Background: the front of a robot's electronics tower has a door between two posts. Above the door the posts need a tie, which also backs the thin outer skin.

Datum: door centre line, at the top of the door opening; z up.

1. The posts are 30 mm square aluminium; their inner faces are at x ±202.
2. The skin lies against the posts' front faces and is fixed with M4 screws at x 0 and ±173, z 21. Their exact x varies by a millimetre or so.
3. A display bezel begins at z 96.
4. Someone may push on the skin at mid-span with 170 N.
5. 50 a year. It must come out again for repairs.

A length of 30 x 30 mm slotted profile in 6063-T6 meets all of this with a saw cut and two tapped holes. It is 404 mm long, the distance between the posts.

Its front slot takes M4 slot nuts, which slide to wherever the skin's three holes fall. No holes need drilling, and the nuts absorb the millimetre of error.

Both ends of the core are tapped M8, 24 mm deep, so one bolt through each post pulls the joint tight and can be undone.

170 N at mid-span gives 170 × 404 / 4 = 17 N m. On a section modulus of about 1,900 mm³ that is 9 MPa. A smaller section would be strong enough, but this one lies flush with the posts front and back. It takes z 6 to 36, clear of both door and bezel.

CAD program (CadQuery, mm):

```python
"""Lintel, drawn along z from its end at the brief's x -202; y points up, and y = 0 is the brief's z 21."""

import cadquery as cq

PROFILE = 30
PROFILE_R = 2
SLOT_W, SLOT_LIP, SLOT_ROOM, SLOT_DEPTH, CORE_D, CORE_TAP = 8.2, 2, 17, 9, 6.8, 24
DOOR_POST_X = 217


def profile(length, height=PROFILE):
    """Slotted profile, series 30: four 8 mm T-slots, a core to tap M8, four corner voids."""
    body = (
        cq.Workplane("XY")
        .rect(PROFILE, height)
        .extrude(length)
        .edges("|Z")
        .fillet(PROFILE_R)
    )
    core = cq.Workplane("XY").circle(CORE_D / 2).extrude(length)
    body = body.cut(core)

    half = [(SLOT_W / 2, 1), (SLOT_W / 2, -SLOT_LIP), (SLOT_ROOM / 2, -SLOT_LIP), (SLOT_ROOM / 2, -5.2), (4.7, -SLOT_DEPTH)]
    outline = [(-u, v) for u, v in half] + half[::-1]
    for turn, face in ((0, height), (90, PROFILE), (180, height), (270, PROFILE)):
        slot = (
            cq.Workplane("XY", origin=(0, face / 2, 0))
            .polyline(outline)
            .close()
            .extrude(length)
            .rotate((0, 0, 0), (0, 0, 1), turn)
        )
        body = body.cut(slot)

    void = height / 2 - 11.4
    voids = (
        cq.Workplane("XY")
        .rarray(23.4, height - 3 - void, 2, 2)
        .rect(3.6, void)
        .extrude(length)
        .edges("|Z")
        .fillet(0.8)
    )
    return body.cut(voids)


length = 2 * DOOR_POST_X - PROFILE

taps = (
    cq.Workplane("XY")
    .circle(4)
    .extrude(CORE_TAP)
    .union(cq.Workplane("XY", origin=(0, 0, length - CORE_TAP)).circle(4).extrude(CORE_TAP))
)

result = profile(length).cut(taps)
```
